Splashing water must be kept out between the lid and the rim of a motor's terminal box (IP54). Sizes are in mm, from the box's centre.
- The rim is a flat land, 112 × 122 outside. The opening within it is at most 95 × 105, with corners of about R8.
- The lid's skirt surrounds the joint and is 113.8 × 123.8 inside.
- Four round metal stops, 7.5 in diameter, on 102 × 112, hold lid and rim 1.3 apart. The lid's screws pass through them, and their holes are not sealed.
- The lid is taken off at installation and closed again by hand, with small screws.
- 3,000 a year.

Water can creep down the screw holes, so the seal has to pass inside them. The gasket is a frame, 112.6 × 122.6 outside and 98 × 108 inside, with its corners notched away round the stops at 4 mm radius. The screws then lie outside the sealed line. The inner corners are R13, which leaves 4.2 mm of gasket at the narrowest place, beside each stop, and 7.3 mm along the sides.

The stops keep it in place, with 0.25 mm to spare in its notches, and the lid's skirt stands 0.6 mm clear all round, so it needs no glue.

Closed-cell EPDM foam is soft enough for four small screws and takes up no water through its cells. It is 2 mm thick and the stops squeeze it to 1.3, or 35%, however hard the screws are turned. A steel-rule die cuts the whole outline in one stroke.

The part in CadQuery (millimetres):

```python
"""Lid gasket. Notched round the stops, so that the screws lie outside the seal."""

import cadquery as cq

FOAM_T = 2
BOX_L = 100
BOX_W = 110
BOX_CORNER = 11
BOX_FLANGE = 6
LID_SCREWS = (102, 112)
LID_STOP_D = 7.5
STOP_PLAY = 0.5

notch = LID_STOP_D + STOP_PLAY

opening = (
    cq.Workplane("XY")
    .rect(BOX_L - 2, BOX_W - 2)
    .extrude(FOAM_T)
    .edges("|Z")
    .fillet(BOX_CORNER + 2)
)
notches = (
    cq.Workplane("XY")
    .rarray(LID_SCREWS[0] + notch, LID_SCREWS[1] + notch, 2, 2)
    .rect(2 * notch, 2 * notch)
    .extrude(FOAM_T)
    .edges("|Z")
    .fillet(notch / 2)
)

gasket = (
    cq.Workplane("XY")
    .rect(BOX_L + 2 * BOX_FLANGE + 0.6, BOX_W + 2 * BOX_FLANGE + 0.6)
    .extrude(FOAM_T)
    .cut(notches)
    .faces("<X or >X or <Y or >Y")
    .edges("|Z")
    .fillet(1)
    .cut(opening)
)

result = gasket
```
